In a fibre plug, the cable's aramid yarn must be anchored to the plastic rear body so that a pull never reaches the glass. This post is the anchor. Measure from its front end.

- Rear body: plastic, 5.2 mm square, surrounding the first 4 mm.
- Yarn: laid over the part behind the body and clamped there by a metal sleeve, which reaches 4.5 mm along it.
- Fibre: in a 0.9 mm buffer tube, threaded in from the rear; it must run through freely and undamaged.
- The post, yarn and sleeve together must stay within 4 mm across, since a boot goes over them.
- Pull: 50 N along the axis, both at the body and at the yarn.
- Indoor use, -10 to +60 °C. 320,000 a year.

Crimping squeezes the post from outside, so it has to be metal. Free-cutting C360 brass suits an automatic lathe at 320,000 a year, and nickel plating protects it.

It is 2.6 mm across and 8.5 mm long. The body is moulded round the front 4 mm, where two grooves, 0.8 mm wide and 2.2 mm across, fill with plastic. Their shoulders offer 3 mm², so 50 N bears at about 17 MPa. Two equal grooves behind the body take the yarn when the sleeve is pressed in.

The bore is 1.1 mm, which leaves the buffer 0.1 mm all round, and the wall under the grooves is still 0.55 mm. A countersink at the rear leads the buffer in, and a 0.2 mm chamfer takes the sharp outer edge away from the yarn.

CAD program (CadQuery, mm):

```python
"""Crimp post. Its front end is at z = 15, and z runs toward the rear."""

import cadquery as cq

POST_D, POST_BORE, POST_Z, POST_END, POST_CHAMFER = 2.6, 1.1, 15, 23.5, 0.2
GROOVE_D, GROOVE_W, GROOVES = 2.2, 0.8, (16, 17.5, 20, 21.5)  # two key the plastic and two the aramid


def tube(outer, bore, start, end):
    return cq.Workplane("XY", origin=(0, 0, start)).circle(outer / 2).circle(bore / 2).extrude(end - start)


def post_outside():
    post = (
        cq.Workplane("XY", origin=(0, 0, POST_Z))
        .circle(POST_D / 2)
        .extrude(POST_END - POST_Z)
        .faces(">Z")
        .edges()
        .chamfer(POST_CHAMFER)
    )
    for z in GROOVES:
        post = post.cut(tube(2 * POST_D, GROOVE_D, z, z + GROOVE_W))
    return post


result = (
    post_outside()
    .faces(">Z")
    .workplane(origin=(0, 0, POST_END))
    .cskHole(POST_BORE, POST_BORE + 2 * POST_CHAMFER, 120)
)
```
